When an underwater vehicle's electronics tray slides home, it must meet a fixed 25-way D-sub plug blind. This part holds that plug, guides the tray and stops it. Measure from the stern cap's inner face and the hull's axis. The cap has four M3 threads on a 55 mm circle, at ±25.7 and ±128.6 degrees from the top, and fittings that stand 5 mm in. The plug sits 6 mm above the axis: flange 53 x 12.5 x 0.9 mm, screws 47 mm apart, body 41.3 x 10.7 mm and 6 mm deep, and it floats by 0.4 mm. At home the tray's end face is 28 mm from the cap, the two plug flanges 6.2 mm apart, and their 6 mm noses overlap. That face has a 7 mm hole 18 mm above the axis and a 7 x 8 mm slot 24 mm below. A sponge presses the tray home with 30 N. The cap's bore is 66 mm; the part stays dry, and 100 are needed a year.

Disc, legs, pins and screw bosses in one piece would be costly to mill at 100 a year, so it is printed in nylon powder.

A 64 mm disc, 4 mm thick, stands on four 7 mm legs of 16 mm. The plug's body then ends 14 mm from the cap, which leaves 9 mm over the fittings for bending the wires. The window is 43 x 13 mm, so the plug can float without touching it.

Two pins of 6.6 mm stand at the uneven heights of hole and slot, so the tray goes in only one way up. Their 10 mm shoulders rise 8 mm above the disc and stop the tray at 28 mm. Each pin is 16 mm long, the last 6 mm tapered. Its full diameter enters the tray 10 mm before home, while the plugs meet at 5.8 mm, so they are lined up first.

The part in CadQuery (millimetres):

```python
"""Plug carrier. Stands on the stern cap. Its two pins line the tray up before plug and socket meet, and their shoulders stop it.
z = 0 is the disc's face toward the cap, 16 mm from the cap's inner face; z points to the tray, and y up from the hull's axis."""

from math import cos, pi, sin
import cadquery as cq

PORTS = 7
LEG_CIRCLE = 55
LEG_GAPS = (0.5, 2.5, -0.5, -2.5)
BRACKET_HOLE = 3.4
FINE_PILOT = 1.8
BULKHEAD_T = 4
LEG_D = 7
LEG_LENGTH = 16
DSUB_Z = 6
DSUB_FLANGE = (53, 12.5, 0.9)
DSUB_SCREWS = 47
DSUB_GAP = 6.2
DSUB_BOSS = (6.5, 5)
DSUB_WINDOW = (43, 13, 2)
CARRIER_D = 64
GUIDE_HEIGHTS = (18, -24)
GUIDE_D = 6.6
GUIDE_LENGTH = 16
GUIDE_TIP_D = 2
GUIDE_STOP_D = 10
GUIDE_STOP = DSUB_GAP + 2 * DSUB_FLANGE[2]


def clock(circle, turns):
    """A point on a circle, measured from the top."""
    return (circle / 2 * sin(2 * pi * turns), circle / 2 * cos(2 * pi * turns))


LEG_POINTS = [clock(LEG_CIRCLE, k / PORTS) for k in LEG_GAPS]
GUIDE_POINTS = [(0, z) for z in GUIDE_HEIGHTS]
DSUB_POINTS = [(side * DSUB_SCREWS / 2, DSUB_Z) for side in (-1, 1)]


def turned(*points):
    """A round piece, from the (radius, z) corners of its half section."""
    return cq.Workplane("XZ").polyline(points).close().revolve(360, (0, 0, 0), (0, 1, 0))


def dsub_bosses():
    return cq.Workplane("XY").pushPoints(DSUB_POINTS).circle(DSUB_BOSS[0] / 2).extrude(-DSUB_BOSS[1])


def dsub_cutout():
    """Window and pilot holes for a D-sub whose flange lies on z = BULKHEAD_T."""
    width, height, radius = DSUB_WINDOW
    depth = BULKHEAD_T + DSUB_BOSS[1]
    window = (
        cq.Workplane("XY", origin=(0, DSUB_Z, -DSUB_BOSS[1]))
        .rect(width, height)
        .extrude(depth)
        .edges("|Z")
        .fillet(radius)
    )
    pilots = (
        cq.Workplane("XY", origin=(0, 0, -DSUB_BOSS[1]))
        .pushPoints(DSUB_POINTS)
        .circle(FINE_PILOT / 2)
        .extrude(depth)
    )
    return window.union(pilots)


stop, pin = BULKHEAD_T + GUIDE_STOP, GUIDE_D / 2
guide = turned(
    (0, 0),
    (GUIDE_STOP_D / 2, 0),
    (GUIDE_STOP_D / 2, stop),
    (pin, stop),
    (pin, stop + GUIDE_LENGTH - 6),
    (GUIDE_TIP_D / 2, stop + GUIDE_LENGTH),
    (0, stop + GUIDE_LENGTH),
)
legs = cq.Workplane("XY").pushPoints(LEG_POINTS).circle(LEG_D / 2).extrude(-LEG_LENGTH)
leg_holes = (
    cq.Workplane("XY", origin=(0, 0, -LEG_LENGTH))
    .pushPoints(LEG_POINTS)
    .circle(BRACKET_HOLE / 2)
    .extrude(LEG_LENGTH + BULKHEAD_T)
)

piece = (
    cq.Workplane("XY")
    .circle(CARRIER_D / 2)
    .extrude(BULKHEAD_T)
    .union(dsub_bosses())
    .cut(dsub_cutout())
)
for x, y in GUIDE_POINTS:
    piece = piece.union(guide.translate((x, y, 0)))

result = piece.union(legs).cut(leg_holes)
```
